A drone's camera hangs between two side mounts; this is the right one. In mm, x runs to the tail, y to the right from the centreline, z up.

- It slides down a 3.5 post at (-58, 13.5), between plates at z = 3 and z = 31.
- Camera: side face at y = 9.5, pivot along y at x = -65, z = 20.5. Its flat back is 7 behind the pivot and 18.4 high.
- The camera tilts from level to 35 degrees up, and the mount must stop it at both ends.
- At the pivot, a bush 3 across and 3 long stands on the camera's side under a screw with a 4.4 flange. Around it, a 6 mm rubber washer is squeezed from 1.5 to 1.2 against the camera.
- The friction of both mounts' washers together holds the camera against 8 N at the lens, 12 ahead of the pivot. A harder knock turns it onto a stop.
- 500 a year.

The shape joins a plate, an upright sleeve and a sloped stop. At 500 a year a mould would not pay, so it is printed in PA12 powder, which is tough enough for knocks.

The cheek plate is 3.2 mm thick and stands 0.3 mm off the camera. The sleeve is 6.2 mm across and fills the full 28 mm between the plates, so they hold it down. Its 3.6 mm bore has 0.1 mm of play on the post and is countersunk below to find it. Powder printing strays by about 0.2 mm, so the bore can come out at 3.4 mm and jam: a 3.6 mm drill must be run through it after printing, and then it slides.

At the pivot, a 3.2 mm hole passes the bush. A recess inside leaves the washer its 1.2 mm, and one outside, 0.5 mm deep, lets the screw's flange land on the bush. The screw can thus be tight while the rubber's squeeze sets the friction. But that squeeze is only 0.3 mm: if the 1.8 mm wall between the two recesses prints at 1.6 mm, 0.1 mm of it is left, and two such mounts hold about 3 N at the lens, not 8 N. The outside recess must therefore be printed only 0.3 mm deep, then cut deeper until the wall measures 1.8 mm.

Behind the camera is a rib with two faces. The upright one meets the camera's back at level, and the one leaning 35 degrees meets it at full tilt. The outer edges are rounded to 1.6 mm.

The part in build123d (millimetres):

```python
"""Right cheek."""

from math import radians, sqrt, tan
from build123d import *

CAP_HEAD_H = 2
FLANGE_D = 4.4
ARM_T = 3
PLATE_T = 1
POST_D = 3.5
POST_L = 25
NOSE_Z = CAP_HEAD_H
MAIN_Z = NOSE_Z + PLATE_T
MAIN_TOP = MAIN_Z + ARM_T
DECK_Z = MAIN_TOP + POST_L
NOSE_POST_L = DECK_Z - MAIN_Z
NOSE_POST = (-58, 13.5)
PIVOT = (-65, 20.5)
TILT_MAX = 35
CAMERA_W = 19
SENSOR_X = 5.8
SENSOR_T = 1.2
CHEEK_Y, CHEEK_T, CHEEK_EDGE, SLEEVE_D, SLEEVE_LEAD_IN = CAMERA_W / 2 + 0.3, 3.2, 1.6, 6.2, 0.4
SLEEVE_BORE, STOP_RIB = POST_D + 0.1, 1.8  # a slip fit: the deck holds the cheeks down
BUSH_L = 3
BUSH_HOLE = 3.2
WASHER_D = 6
WASHER_FITTED = 1.2
CHEEK = [(-57.5, 9, 0), (-64, 11, 8), (-72, 16, 10), (-77.3, 23.5, 4), (-72, 29, 8), (-63, 30.5, 8), (-57.5, 30.5, 0)]
UP = (Align.CENTER, Align.CENTER, Align.MIN)
FLIP = Rot(180, 0, 0)


def rounded(corners):
    """A face through corners (x, y, radius)."""
    points, edges, ends = [Vector(x, y) for x, y, _ in corners], [], []
    for k, (point, (_, _, radius)) in enumerate(zip(points, corners)):
        back, on = (points[k - 1] - point).normalized(), (points[(k + 1) % len(points)] - point).normalized()
        run = radius / tan(radians(back.get_angle(on) / 2))
        ends.append((point + back * run, point + on * run))
        if radius:
            edges.append(Edge.make_three_point_arc(ends[k][0], point + (back + on).normalized() * (sqrt(run**2 + radius**2) - radius), ends[k][1]))
    edges += [Edge.make_line(ends[k - 1][1], ends[k][0]) for k in range(len(ends))]
    face = Face(Wire(edges))
    return face if face.normal_at().Z > 0 else -face


side = 1

face = Plane.XZ.offset(-side * CHEEK_Y)
x, y = NOSE_POST[0], side * NOSE_POST[1]
back, rear, foot = PIVOT[0] + SENSOR_X + SENSOR_T, x + SLEEVE_D / 2, PIVOT[1] - CAMERA_W / 2
knee = PIVOT[1] - (SENSOR_X + SENSOR_T) * tan(radians(TILT_MAX / 2))
with BuildPart() as part:
    extrude(face * rounded(CHEEK), CHEEK_T, dir=(0, side, 0))
    fillet(part.faces().sort_by(Axis.Y)[0 if side < 0 else -1].edges().sort_by(Axis.X)[:-1], CHEEK_EDGE)
    with BuildSketch(Plane.XY.offset(MAIN_Z)):
        with Locations((x, y)):
            Circle(SLEEVE_D / 2)
        with Locations((x, (y + side * CHEEK_Y) / 2)):
            Rectangle(SLEEVE_D, NOSE_POST[1] - CHEEK_Y)
    extrude(amount=NOSE_POST_L)
    with BuildSketch(face):  # the camera's back meets this rib at both ends of its tilt
        Polygon((back, foot), (rear, foot), (rear, knee + (rear - back) / tan(radians(TILT_MAX))), (back, knee), align=None)
    extrude(amount=STOP_RIB, dir=(0, -side, 0))
    with Locations(Pos(x, y, MAIN_Z) * FLIP):
        CounterSinkHole(SLEEVE_BORE / 2, POST_D / 2 + SLEEVE_LEAD_IN, NOSE_POST_L, 90)
    with Locations(Plane((PIVOT[0], side * (CHEEK_Y + CHEEK_T), PIVOT[1]), z_dir=(0, side, 0))):
        CounterBoreHole(BUSH_HOLE / 2, FLANGE_D / 2 + 0.3, CHEEK_Y + CHEEK_T - CAMERA_W / 2 - BUSH_L, CHEEK_T)
    with Locations(Plane((PIVOT[0], side * CAMERA_W / 2, PIVOT[1]), z_dir=(0, side, 0))):
        Cylinder(WASHER_D / 2 + 0.4, WASHER_FITTED, align=UP, mode=Mode.SUBTRACT)

result = part.part
```
